The yoke ties three cylinder rods together and carries the customer's tool. Its back is z = 0, and the piston rod's axis is the centre.

Two 20 mm guide rods, tapped M8, stand at y ±39, 2 mm below centre. Their ends seat at z 1.5. M8 x 16 cap screws hold them. On the piston rod, a sleeve comes from the front, with a 14 mm shank 7.6 long and a 17 mm hexagon head 5 thick. A 22 mm nut clamps from behind with 7.5 kN. The piston rod needs 0.25 mm of sideways freedom before clamping. A socket must fit the head.

Tools use four M6 threads, 40 mm across by 30 high, with 9 mm sleeves sunk 2.1. Nothing may stand above the tool face, which must lie below z 25. The load is 180 N, 50 mm ahead of it. The cylinder behind is 110 x 49. Build 4,000 a year.

Clamp force on a small hexagon head and repeated use of the tool threads call for steel. I mill C45 flat bar in two set-ups and zinc plate it. At 109 x 45 mm the plate stays within the cylinder's outline.

Its 14 mm thickness comes from the guide joint: a 1.5 mm rod seat, a 3.9 mm floor and an 8.6 mm counterbore that sinks the screw head by 0.6. The screws then engage about 12 mm of thread. The rod seats are 20.2 mm wide, so the rods find their places before tightening.

In the middle, a 26 mm recess, 6 deep, sinks the hexagon by 1 mm and admits a socket. The remaining 8 mm is longer than the sleeve's shank, so the nut clamps the plate and not the shank.

The 14.5 mm hole gives 0.25 mm of freedom all round. Its 0.5 mm chamfer clears the radius under the head.

CAD program (build123d, mm):

```python
"""Yoke plate. Its back lies on z = 0, the tool face on z = YOKE_T; its length runs along Y, and +X points to its underside."""

from build123d import *

GUIDE_DROP = 2  # the guides lie below the piston's axis, which leaves room for the airways
GUIDE_PITCH = 78
GUIDE_YS = (-GUIDE_PITCH / 2, GUIDE_PITCH / 2)
MOUTH = 0.3  # chamfer at the mouths of bores and seats
SLEEVES = {6: (9, 6.4, 4, 2.1), 8: (12, 10.3, 5, 2.6)}
YOKE_L, YOKE_H, YOKE_T = 109, 45, 14
YOKE_CORNER, YOKE_EDGE = 1.5, 0.4
GUIDE_SEAT_D, GUIDE_SEAT_DEPTH = 20.2, 1.5  # the rods find their place in it before the screws are tightened
GUIDE_HOLE_D, GUIDE_CBORE_D, GUIDE_CBORE_DEPTH = 9, 15, 8.6
RECESS_D, RECESS_DEPTH = 26, 6
COUPLING_HOLE_D = 14.5  # radial play keeps the three rods from binding
COUPLING_HOLE_CHAMFER = 0.5  # clears the radius under the sleeve's head, so that the head lies flat anywhere in that play
TOOL_THREAD, TOOL_PITCH_Y, TOOL_PITCH_Z = 6, 40, 30
TOOL_HOLES = [(i * TOOL_PITCH_Z / 2, j * TOOL_PITCH_Y / 2) for i in (-1, 1) for j in (-1, 1)]
YOKE_GUIDE_HOLES = [(GUIDE_DROP, y) for y in GUIDE_YS]


def half_section(*corners):
    """The half section of a round piece, from corners given as (diameter, z)."""
    with BuildSketch(Plane.XZ) as section:
        with BuildLine():
            Polyline(*[(d / 2, z) for d, z in corners], close=True)
        make_face()
    return section.sketch


def seat(d, depth, mouth=MOUTH):
    """What a flat-bottomed seat with a chamfered mouth takes away below z = 0."""
    with BuildPart() as hole:
        revolve(half_section((0, 0), (d + 2 * mouth, 0), (d, -mouth), (d, -depth), (0, -depth)), Axis.Z)
    return hole.part


sleeve_d, _, _, seat_depth = SLEEVES[TOOL_THREAD]
with BuildPart() as yoke:
    with BuildSketch() as outline:
        Rectangle(YOKE_H, YOKE_L)
        chamfer(outline.vertices(), YOKE_CORNER)
    extrude(amount=YOKE_T)
    chamfer(yoke.edges().group_by(Axis.Z)[0] + yoke.edges().group_by(Axis.Z)[-1], YOKE_EDGE)
    with Locations((0, 0, YOKE_T)):
        add(seat(RECESS_D, RECESS_DEPTH), mode=Mode.SUBTRACT)
        with Locations((0, 0, -RECESS_DEPTH)):
            add(seat(COUPLING_HOLE_D, YOKE_T, COUPLING_HOLE_CHAMFER), mode=Mode.SUBTRACT)
        with Locations(*YOKE_GUIDE_HOLES):
            add(seat(GUIDE_CBORE_D, GUIDE_CBORE_DEPTH), mode=Mode.SUBTRACT)
        with Locations(*TOOL_HOLES):
            add(seat(sleeve_d, seat_depth), mode=Mode.SUBTRACT)
            with Locations((0, 0, -seat_depth)):
                add(seat(TOOL_THREAD, YOKE_T), mode=Mode.SUBTRACT)
    with Locations(Rot(180, 0, 0)):
        CounterSinkHole(COUPLING_HOLE_D / 2, COUPLING_HOLE_D / 2 + MOUTH, counter_sink_angle=90)
        with Locations(*YOKE_GUIDE_HOLES):
            add(seat(GUIDE_SEAT_D, GUIDE_SEAT_DEPTH), mode=Mode.SUBTRACT)
            Hole(GUIDE_HOLE_D / 2)
        with Locations(*TOOL_HOLES):
            CounterSinkHole(TOOL_THREAD / 2, TOOL_THREAD / 2 + MOUTH, counter_sink_angle=90)

result = yoke.part
```
